- Stiffens the front of a filter shelf in a ventilated cabinet, so that the filter's foam gasket stays evenly squeezed.
- Datum: cabinet's back face and floor. Distances run forward and up.
- Shelf: 1.5 mm sheet, underside at 848.5 up. Its window's front edge is 493.5 forward. At 592 forward it folds down into an apron that leans 10° and ends 794 up.
- Side walls are 1,232 apart.
- Gasket strip on the shelf: 493.5 to 513.5 forward. It presses down with 690 N, spread over 1,219; its squeeze is 1.9 mm.
- An air diffuser is screwed on from below with two M5 screws, 582 forward and 400 either side of the centreline, against a face 799 up.
- Clean air; wiped with ethanol and bleach.
- 2,000 a year.

Shelf and apron alone form an open angle of 1.5 mm sheet with a second moment of about 64,000 mm⁴. Under 690 N over 1,232 mm it would sag about 1.3 mm, most of the gasket's 1.9 mm squeeze, and it would twist as well.

I close it to a box with one L-shaped sheet: a floor about 103 mm deep at 799 mm and an upright of 49.5 mm. The second moment rises to about 215,000 mm⁴ and the sag falls to 0.4 mm. The upright stands under the gasket strip, 2.5 mm in from the window's edge, so it takes the load directly.

It is 304, 1.5 mm like the sheets it is welded to, laser cut and bent once. Two 6.4 mm holes in the floor take M5 clinch nuts for the diffuser, since nobody can reach inside the closed box.

The model, in build123d:

```python
"""Shelf beam. Closes shelf and apron to a box, which then bears the filter's front gasket"""

from math import cos, radians, tan
from build123d import *

RIGHT, LEFT = SIDES = 1, -1
T = 1.5
SKIN = 1.2
PLATE = 3
INNER, SIDE = 616, 686.5  # half widths: work area, side panels
WALL = INNER + T
LEAN, TOE = 10, -742  # the liner's front plane, and where it meets the floor
PANEL_SCREW_N = -17
PANEL_SCREW_S = (165, 1331)
BAFFLE_X = -75
DIFFUSER_FORE = (-568, 760)
SHELF_Z = 850
BEAM_Z = 799
SUPPLY, SUPPLY_X, RETAINER_REACH = (457, 1219, 78), -285, 18
FRAME_W = 20
TOWER_Y = (-130, 490)
BLOWER_AT = (-150, -350, 1225)
SCROLL_W = 160
THROAT = (-190, -20)
MOUNT_PCD = 270
SCROLL_LOW = -200
BLOWER_BEAM_Y = -480
COVER_S = (839, 1473)
COVER_N = 2
COVER_SCREW_U, COVER_SCREW_S, COVER_ROW, STOP_U = 628, range(910, 1411, 125), range(-576, 577, 128), 64
UP, DOWN, FORE, AFT = (0, 0, 1), (0, 0, -1), (-1, 0, 0), (1, 0, 0)
FRONT = Plane((TOE, 0, 0), x_dir=(0, -1, 0), z_dir=(-1, 0, tan(radians(LEAN))))
ACROSS = Plane.XZ.offset(-INNER)
BLOWER = Plane(BLOWER_AT, x_dir=(0, -1, 0), z_dir=FORE).location


def xz(s, n=0):
    point = FRONT.from_local_coords((0, s, n))
    return point.X, point.Z


def at_height(z, n=0):
    return TOE + z * tan(radians(LEAN)) - n / cos(radians(LEAN)), z


def seat(point, way=UP):
    return Plane(point, z_dir=way).location


def on_front(u, s, n=0):
    return FRONT.location * Pos(u, s, n)


def on_side(side, x, z, u=WALL):
    """A place on a side wall, its z pointing out of the cabinet."""
    return Plane((x, -side * u, z), x_dir=AFT, z_dir=(0, -side, 0)).location


MOUNT_HOLES = list(PolarLocations(MOUNT_PCD / 2, 4, 45))
SCROLL_SCREW_X = [BLOWER_AT[0] - SCROLL_W / 2 + k * (SCROLL_W / 2 + 16) for k in SIDES]
LOCK_M5 = 0.6
M5_SEATS = {
    "right panel": (SKIN + LOCK_M5, [on_side(RIGHT, *xz(PANEL_SCREW_S[0], PANEL_SCREW_N), SIDE - SKIN)]),
    "left panel": (SKIN + LOCK_M5, [on_side(LEFT, *xz(s, PANEL_SCREW_N), SIDE - SKIN) for s in PANEL_SCREW_S]),
    "cover right": (COVER_N + T, [on_front(COVER_SCREW_U, s) for s in COVER_SCREW_S]),
    "cover left": (COVER_N + T, [on_front(-COVER_SCREW_U, s) for s in COVER_SCREW_S]),
    "cover foot": (COVER_N + T, [on_front(u, COVER_S[0] + 10) for u in COVER_ROW]),
    "cover head": (COVER_N + T, [on_front(u, COVER_S[1] - 10) for u in COVER_ROW if abs(u) != STOP_U]),
    "retainer": (T, [seat((SUPPLY_X - SUPPLY[0] / 2 - RETAINER_REACH, y, SHELF_Z)) for y in (-450, 0, 450)]),
    "diffuser front": (SKIN, [seat((DIFFUSER_FORE[0] - 14, k * 400, BEAM_Z), DOWN) for k in SIDES]),
    "diffuser rear": (SKIN, [seat((BAFFLE_X, k * 400, 686), FORE) for k in SIDES]),
    "scroll": (T + LOCK_M5, [seat((x, TOWER_Y[0], BLOWER_AT[2] + z), (0, -1, 0)) for x in SCROLL_SCREW_X for z in (THROAT[0] + 20, THROAT[1] - 20)]),
    "scroll foot": (T + LOCK_M5, [seat((x, BLOWER_BEAM_Y + k * 15, BLOWER_AT[2] + SCROLL_LOW)) for x in SCROLL_SCREW_X for k in SIDES]),
    "mount": (PLATE + LOCK_M5, [BLOWER * Pos(0, 0, SCROLL_W + T) * p for p in MOUNT_HOLES]),
    "stop": (COVER_N + T + PLATE, [on_front(k * STOP_U, COVER_S[1] - 10) for k in SIDES]),
}
CLINCH_M5 = 6.4


def m5(*keys):
    return [place for key in keys for place in M5_SEATS[key][1]]


def bent(plane, length, t, *points):
    """Bent sheet that lies to the left of the points. A third number is a bend's inside radius, if that isn't t."""
    near = [Vector(p[0], p[1]) for p in points]
    lefts = [Vector(a.Y - b.Y, b.X - a.X).normalized() for a, b in zip(near, near[1:])]
    far = [p + (a + b) * t / (1 + a.dot(b)) for p, a, b in zip(near, lefts[:1] + lefts, lefts + lefts[-1:])]
    bends = [((*p, t)[2], a.cross(b).Z > 0) for p, a, b in zip(points[1:], lefts, lefts[1:])]
    with BuildSketch(plane) as section:
        with BuildLine():
            FilletPolyline(near, radius=[r + t if outside else r for r, outside in bends])
            FilletPolyline(far, radius=[r if outside else r + t for r, outside in bends])
            Line(near[0], far[0])
            Line(near[-1], far[-1])
        make_face()
    extrude(section.sketch, length, dir=plane.z_dir)


def holes(d, places, reach=6):
    with Locations(*places):
        Cylinder(d / 2, 2 * reach, mode=Mode.SUBTRACT)


aft = SUPPLY_X - SUPPLY[0] / 2 + FRAME_W - 2.5
with BuildPart() as beam:
    bent(ACROSS, 2 * INNER, T, (at_height(BEAM_Z + T, -T)[0], BEAM_Z), (aft, BEAM_Z), (aft, SHELF_Z - T))
    holes(CLINCH_M5, m5("diffuser front"))

result = beam.part
```
